- Carries the free end of a small tilting camera cradle; a servo drives the other end.
- Datum: outer face of the fixed support, on the tilt axis; inward is positive, in mm.
- The support is 6 thick, with an eight-sided hole 24 across flats and four M2 x 16 screws on a 24 square, nuts flush with its inner face.
- The cradle's end face is at +10.0. It has a 4.4 hole, 4 deep, that turns on a steel pin, 4 x 12, whose tip must reach +13.6.
- The cradle needs a little end play, under 1.
- Motion: 90 degrees to and fro, by hand-held radio. Load: part of 25 g, and bumps.
- Quantity: one.

A steel pin in a plastic hole is bearing enough for a few grams, so this disc only has to hold the pin straight and at the right depth.

A 9 mm boss rises to +9.4, which leaves the cradle 0.6 mm of end play. The pin is glued into a 4.2 mm hole whose floor is at +1.6. That holds 7.8 mm of it and puts its tip at +13.6, 3.6 mm inside the cradle. A 2.5 mm hole behind lets air and spare glue out, so the pin can go fully home.

An eight-sided spigot, 23.6 across flats, centres the disc in the support. At 10 mm thick it suits the 16 mm screws, which end level with their nuts. The outer face has a shallow ring. It is printed in PETG on that face, so the pin's hole stands upright and comes out round.

The model, in CadQuery:

```python
"""Idler disc."""

import math
import cadquery as cq

CLEAR = {2: 2.4, 3: 3.4, 4: 4.5, 5: 5.5}  # clearance holes, ISO 273 medium
LEAD_IN = 0.4
CHEEK_OUT = 24
FRONT_DISC_D, FRONT_DISC_T, FRONT_BOLTS, FRONT_LOBE = 31, 10, 24, 6
FRONT_RECESS = (15, 27, 3)  # a ring in the outer face: inside and outside diameter, depth
SEAT_AF, SEAT_PLAY, SEAT_L = 24, 0.4, 5.7  # eight-sided spigot
SERVO_X = 6.4
CRADLE_L = 20.4
AXLE_D = 4
AXLE_L = 12
AXLE_TIP = -10.4
AXLE_BOSS = 9
END_PLAY = 0.6
AXLE_VENT = 2.5  # lets air and glue out from behind the axle


def front_disc():
    """The disc without its boss and pin hole. The origin is in the face that lies on the support; the spigot points to +z, inward."""
    plan = (
        cq.Sketch()
        .circle(FRONT_DISC_D / 2)
        .rarray(FRONT_BOLTS, FRONT_BOLTS, 2, 2)
        .circle(FRONT_LOBE / 2)
        .reset()
        .clean()
        .vertices()
        .filter(
            lambda v: abs(math.hypot(v.Center().x, v.Center().y) - FRONT_DISC_D / 2) < 0.01
            and abs(v.Center().y) > 1
        )
        .fillet(2.5)
        .reset()
    )
    recess = (
        cq.Workplane("XY", origin=(0, 0, -FRONT_DISC_T))
        .circle(FRONT_RECESS[1] / 2)
        .circle(FRONT_RECESS[0] / 2)
        .extrude(FRONT_RECESS[2])
    )
    corner_r = (SEAT_AF - SEAT_PLAY) / 2 / math.cos(math.pi / 8)
    corners = [
        (corner_r * math.cos(math.radians(a)), corner_r * math.sin(math.radians(a)))
        for a in (22.5 + 45 * i for i in range(8))
    ]
    spigot = (
        cq.Workplane("XY")
        .polyline(corners)
        .close()
        .extrude(SEAT_L)
        .faces(">Z")
        .edges()
        .chamfer(LEAD_IN)
    )
    return (
        cq.Workplane("XY")
        .placeSketch(plan)
        .extrude(-FRONT_DISC_T)
        .faces("<Z")
        .edges()
        .chamfer(LEAD_IN)
        .cut(recess)
        .union(spigot)
        .faces("<Z")
        .workplane(origin=(0, 0, 0))
        .rarray(FRONT_BOLTS, FRONT_BOLTS, 2, 2)
        .hole(CLEAR[2])
    )


shoulder = CHEEK_OUT + SERVO_X - CRADLE_L - END_PLAY
boss = cq.Workplane("XY").circle(AXLE_BOSS / 2).extrude(shoulder)
# the axle is glued in
axle = (
    cq.Workplane("XY", origin=(0, 0, CHEEK_OUT + AXLE_TIP - AXLE_L))
    .circle(AXLE_D / 2 + 0.1)
    .extrude(AXLE_L)
)

result = (
    front_disc()
    .union(boss)
    .cut(axle)
    .faces(">Z")
    .edges()
    .chamfer(LEAD_IN)
    .faces("<Z")
    .workplane(origin=(0, 0, 0))
    .hole(AXLE_VENT)
)
```
